Inside the dry hull of a small ROV, a nut on each of four hollow bolts clamps the side pods to the hull wall, and a part is needed between the round wall and the flat nut that cannot turn while the nut is tightened. The hull bore is 83 mm across; the bolts of one side stand 39 mm apart along it, and the bore keeps this size for only 10 mm ahead of the front bolt. Measured inward from the bore's surface, each bolt is plain and 11.8 mm thick for 1.5 mm, carries full M10 x 1 thread from 3 to 10.5 mm, and takes a nut 16 mm across flats and 5 mm high that pulls with 2 kN; the yearly need is 1,200.

A flat nut would touch a round bore along two lines only, so this pad is flat on one side and curved to 41.5 mm radius on the other. The curve also stops it from turning. It is milled from aluminium and left bare, since it stays dry.

It is 18 mm square, so its front edge lies 9 mm from the bolt, within the 10 mm of even bore. The thickness is 4 mm in the middle and 3 mm at the edges. The bolt's thread is full from 3 mm on, so the nut runs on good thread all the way and has 1.5 mm to spare at the end.

The 12 mm hole fits over the bolt's plain part, which centres the pad. Under the nut the pressure is 2,000 N on about 88 mm², or 23 MPa, which is low for this alloy.

CAD program (build123d, mm):

```python
"""Pod washer."""

from build123d import *

BAND_BORE = 83
PILOT_HOLE = 12
HULL_WASHER = (18, 18, 4)  # its back is curved to the hull's bore
UP = (Align.CENTER, Align.CENTER, Align.MIN)


def saddle_pad(bore, hole, width, length, thickness, middle=0.0):
    """A pad that lies in a tube and cannot turn there: flat on z = 0, its back curved about y."""
    with BuildPart() as pad:
        with Locations((0, middle)):
            Box(width, length, thickness, align=UP)
        with Locations((0, middle, thickness - bore / 2)):
            Cylinder(bore / 2, length, rotation=(90, 0, 0), mode=Mode.INTERSECT)
        Hole(hole / 2)
    return pad.part


result = saddle_pad(BAND_BORE, PILOT_HOLE, *HULL_WASHER)
```
